A mains microswitch in a bench appliance is screwed flat against an earthed steel plate, and its bare solder tags stand only 2.75 mm off the switch's mounting face. Something must keep the tags, and any stray strand of wire, from the plate.

Measured from the centre of the switch's 27.8 x 15.9 mm face, its two M3 screws are at (-11.1, 5.15) and (11.1, -5.15) mm. One tag points down and ends at y = -16; two point sideways and end at x = 22. The plate ends at x = -21.5 and y = -21.3, and a spring's hook passes through it at x = 25.8. There is up to 1 mm of room between switch and plate. The supply is 220 V, and 2,000 a year are wanted.

A flat sheet under the switch is enough, as long as it reaches past the tags. I use flame-retardant polycarbonate film, 0.5 mm thick, since it lies close to live parts at mains voltage.

The outline is 46 x 40 mm, centred on the switch, so that it passes the side tags by 1 mm and the lower tag by 4 mm. A sheet of 42 x 32 mm would cover the same tags if it were shifted 2 mm towards the side tags and 4 mm down, and would stay within the plate.

The switch's own screws hold it, through two 3.4 mm holes, so it needs no glue. But the holes also fit when the sheet is turned half round, and the smaller, shifted one would then end 3 mm short of the side tags' ends and 4 mm short of the lower one's. The centred sheet covers the tags either way. It sticks out 1.5 mm past the plate's edge at x = -21.5, which is the lesser evil.

A steel-rule die cuts film this thin cleanly and costs little. The 4 mm corner radii suit its bent blade.

The part in CadQuery (millimetres):

```python
"""Switch shield."""

import cadquery as cq

M3_CLEAR = 3.4
SWITCH_HOLES = ((-11.1, 5.15), (11.1, -5.15))
SHIELD_LENGTH, SHIELD_HEIGHT, SHIELD_R, SHIELD_T = 46, 40, 4, 0.5

result = (
    cq.Workplane("XY")
    .rect(SHIELD_LENGTH, SHIELD_HEIGHT)  # it reaches behind the terminals, even when turned half round
    .extrude(-SHIELD_T)
    .edges("|Z")
    .fillet(SHIELD_R)
    .cut(
        cq.Workplane("XY")
        .pushPoints(SWITCH_HOLES)
        .circle(M3_CLEAR / 2)
        .extrude(-SHIELD_T)
    )
)
```
